Each side of a glass lifter's chassis needs a frame that carries the sheet-metal covers. One piece should serve both sides; 400 a year.

Positions are (x, z) from the floor under the front axle, x to the rear.

- Welded to a sill (z = 55 to 155, from x = 335) and to the edge of a bulkhead (x = 1,110 to 1,130, up to z = 505).
- M6 cover screws: nose (503; 180, 300, 430); door (540, 180), (540, 525), (1122, 180), (1190, 400), (1220, 525); lid (540, 770, 1000, 1232; 558). There is no room for nuts behind.
- The covers end on a slope from (1140, 157) to (1249, 547); the frame must not show beyond it by more than 5 mm.
- Windows behind it, x = 575 to 1,075 and z = 230 to 395, stay open for service.
- On one side, a battery isolator at (1040, 495): 44 mm body, 78 × 48 flange, M5 screws 31 mm either side.
- Four M12 bolts of a leg bracket pass at (417 and 493; 107 and 133).

All interfaces lie in one plane, so this is a flat laser-cut plate in S355, welded to sill and bulkhead. It is 6 mm thick because the cover screws thread straight into it: M6 then has six pitches of thread and needs no nut.

One opening, from x = 557 to 1,085 and z = 200 to 508, exposes both service windows. What remains is a 72 mm upright at the front and a 60 mm bar under the lid, wide enough for the screw rows. The opening's upper rear corner is stepped in to x = 985, z = 450, which leaves a flat seat for the isolator's flange. Inner corners have a 20 mm radius.

The isolator's 45 mm hole is cut in every piece. On the other side it stays empty behind the door, and one part number serves both sides. Four 13.5 mm holes pass the bracket's bolts. The rear edge slopes with the covers.

The model, in build123d:

```python
"""Side frame. Carries the hood, the door and the lid, and on the far side the isolator."""

from build123d import *

CLEAR = {3: 3.2, 4: 4.5, 5: 5.5, 6: 6.6, 8: 9, 10: 11, 12: 13.5, 16: 17.5}
BULKHEAD_X = 1110
POCKET_X = 290
POCKET = 90
FLOOR_X = POCKET_X + POCKET / 2
SILL, SILL_Z = (50, 100, 5), 105
SILL_TOP = SILL_Z + SILL[1] / 2
SIDE_T = 6
ISOLATOR_AT = (1040, 495)
ISOLATOR_D = 44
ISOLATOR_SCREWS = [(ISOLATOR_AT[0] + x, ISOLATOR_AT[1]) for x in (-31, 31)]
HOOD_END_X = 1255
DOOR_FOOT_X = 1140
NOSE_SCREWS = [(503, z) for z in (180, 300, 430)]
DOOR_SCREWS = [(540, 180), (540, 525), (1122, 180), (1190, 400), (1220, 525)]
LID_SCREWS = [(x, 558) for x in (540, 770, 1000, 1232)]
LEG_X = 455
LEG_BRACKET_BOLTS = [(x, z) for x in (-38, 38) for z in (107, 133)]


def plus(a, b):
    return tuple(u + v for u, v in zip(a, b))


def outline(*corners):
    """A face through corners (u, v), or (u, v, radius) where the corner is rounded."""
    face = Face(Wire.make_polygon([(u, v, 0) for u, v, *_ in corners]))
    for u, v, *radius in corners:
        if radius:
            face = face.fillet_2d(radius[0], [face.vertices().sort_by_distance((u, v, 0))[0]])
    return face if face.normal_at().Z > 0 else -face


def holes(d, *places):
    """Round holes in the sketch that is being drawn."""
    with Locations(*places):
        Circle(d / 2, mode=Mode.SUBTRACT)


front, top, bar = NOSE_SCREWS[0][0] - 18, LID_SCREWS[0][1] + 10, 72
foot, (seat_x, seat_z) = SILL_Z - SILL[1] / 2 + 8, plus(ISOLATOR_AT, (-55, -45))
with BuildPart() as p:
    with BuildSketch(Plane.XZ):
        add(outline((FLOOR_X + 8, foot), (DOOR_FOOT_X - 25, foot), (HOOD_END_X - 4, top), (front, top), (front, SILL_TOP), (FLOOR_X + 8, SILL_TOP)))
        add(outline((front + bar, SILL_TOP + 45, 20), (BULKHEAD_X - 25, SILL_TOP + 45, 20), (BULKHEAD_X - 25, seat_z, 20), (seat_x, seat_z, 20), (seat_x, top - 60, 20),
                    (front + bar, top - 60, 20)), mode=Mode.SUBTRACT)
        holes(ISOLATOR_D + 1, ISOLATOR_AT)
        holes(5, *ISOLATOR_SCREWS)
        holes(6, *NOSE_SCREWS, *DOOR_SCREWS, *LID_SCREWS)
        holes(CLEAR[12], *[(LEG_X + x, z) for x, z in LEG_BRACKET_BOLTS])
    extrude(amount=SIDE_T / 2, both=True)

result = p.part
```
